- Job: cover the upper part of a service opening in an instrument's front wall.
- Datum: the opening's vertical centre line, at the top edge of the panel below.
- The opening is 28 mm wide and ends 133.5 mm up.
- The wall has M3 threads 22 mm to each side, 30.5 mm up.
- Neighbours on the same face: a pump front that ends 35 mm to the left, a band whose lower edge is 158.5 mm up, and a screw head that begins 36.7 mm to the right.
- It sees hand pressure, splashes and wiping, and hands touch its edges. The shop's tumbler rounds pieces up to 300 mm long and 150 times their thickness.
- One per machine, 150 a year.

A flat cover on a flat wall needs no bends. I cut it by laser from 1.5 mm steel DC01, tumble it and powder coat it. Its 156.5 mm length is within the tumbler's limit of 225 mm for this thickness.

It is 68 mm wide, so it overlaps the 28 mm opening by 19 mm on the left and 21 mm on the right. It leaves 2 mm to the pump front, 1 mm to the panel below, 1 mm to the band and 1.7 mm to the screw head. The corners have a 1.5 mm radius.

Two 3.4 mm holes take the M3 screws beside the opening. The top edge has no screw. The wall backs it against a push, but it could be prised outward, which I accept for a cover that carries nothing.

CAD program (OpenSCAD, mm):

```openscad
// Upper blank panel, in the machine's coordinates: the opening's centre line is x = 268, the panel below ends at z = 221.5, and the wall's face is y = -1.5.

$fn = 96;

CLEAR_M3 = 3.4;
T = 1.5;
BLANK_X0 = 235;
BLANK_X1 = 303;
BLANK_SEAM = 222;
PANEL_TOP = 379;
CORNER_R = 1.5;

z0 = BLANK_SEAM + 0.5;
z1 = PANEL_TOP;
screws = [for (x = [246, 290]) [x, 252]];  // x, z


module rounded_rectangle(size, r) {
    offset(r = r)
        translate([r, r])
            square([size[0] - 2 * r, size[1] - 2 * r]);
}


module panel() {
    translate([0, -T, 0])
        rotate([90, 0, 0])
            linear_extrude(height = T)
                difference() {
                    translate([BLANK_X0, z0])
                        rounded_rectangle([BLANK_X1 - BLANK_X0, z1 - z0], CORNER_R);
                    for (p = screws)
                        translate(p)
                            circle(d = CLEAR_M3);
                }
}


panel();
```
